A floor-cleaning robot can be charged through a socket low in its round rear wall. This part closes the notch there and carries the socket. Take x outward from the robot's axis and z up from the floor.

- Wall: outer face at x 154.9, inner face at x 152.7.
- Notch: open below, top at z 42.1, 13.6 mm wide at the bottom and 13.2 at the top.
- The tub's rim below the notch lies at z 23.8.
- Two upright ribs inside, up to z 38, end at x 149.9; they stand 9.3 to 10.7 mm to each side.
- Socket: axis at z 35, thread M8 x 1 and 8 mm long, head 10 mm across and 2 mm thick, nut 4 mm thick. Its head should lie flush.
- A plug is pushed in and pulled out with up to 20 N.
- Dry indoor use; 100,000 a year.

The plug's push and pull must end in the wall and ribs, without screws. So the part is a panel with a wider flange behind it, trapped when the wall comes down over it.

- Panel: 13 mm wide, up to z 42, so it enters the narrowing notch with play.
- Flange: 22 mm wide, up to z 44 and 1.9 mm thick. It laps about 4 mm past each side of the notch and stands 0.2 mm before both ribs. A push closes that gap and puts 10 N on each rib. A pull finds more play: at the flange's edges, 11 mm to each side, the round wall's inner face lies at x 152.3, 0.3 mm outside the flange's outer face at x 152.0. So unplugging can leave panel and head about 0.3 mm proud of the wall; that play lets the wall come down over the flange. A flange only 1.6 mm thick, with the same gap to the ribs, would let them stand 0.6 mm proud.
- Socket: an 8.2 mm hole with a 10.2 mm seat 2 mm deep, so the head lies flush with the panel. The 2.8 mm left behind the seat plus the 4 mm nut fit the 8 mm thread.

It is injection-moulded in ABS. Everything draws along x, with the parting at the flange's outer face, so no slide is needed. Below the socket the part is 4.8 mm thick and may show a slight sink mark.

CAD program (CadQuery, mm):

```python
"""Jack plate. Black plate in the notch of the rear wall; x points outward."""

import cadquery as cq

PLAY = 0.2
BODY_R, SKIRT_Z, TOP_Z, LEAN = 155, 24, 76, 0.5  # the grey wall, and the radius that its draft takes off
TUB_Z = 23.8
JACK_Z = 35
JACK_W = 13
JACK_TOP = 42
JACK_FLANGE_W, JACK_FLANGE_R, JACK_FLANGE_T, JACK_SEAT_R = 22, 152, 1.9, 152.9  # the flange's edges have 0.3 of play to the round wall
JACK_THREAD, JACK_HEAD = 8, 10  # barrel socket 5.5 x 2.1, M8 x 1


def skin(z):
    """Radius of the grey wall at height z."""
    return BODY_R - LEAN * (z - SKIRT_Z) / (TOP_Z - SKIRT_Z)


body = (
    cq.Workplane("YZ", origin=(JACK_FLANGE_R, 0, TUB_Z))
    .rect(JACK_W, 2 * (JACK_TOP - TUB_Z))
    .extrude(skin(JACK_Z) - JACK_FLANGE_R)
    .intersect(
        cq.Workplane("XY", origin=(JACK_FLANGE_R, 0, TUB_Z))
        .box(BODY_R - JACK_FLANGE_R, JACK_W, JACK_TOP - TUB_Z, centered=(False, True, False))
    )
)

flange = (
    cq.Workplane("XY", origin=(JACK_FLANGE_R - JACK_FLANGE_T, 0, TUB_Z))
    .box(JACK_FLANGE_T, JACK_FLANGE_W, JACK_TOP + 2 - TUB_Z, centered=(False, True, False))
    .edges("|X")
    .fillet(1)
)

plate = (
    flange.union(body)
    .faces(">X")
    .workplane(origin=(0, 0, JACK_Z))
    .cboreHole(JACK_THREAD + PLAY, JACK_HEAD + PLAY, skin(JACK_Z) - JACK_SEAT_R)
)

result = plate
```
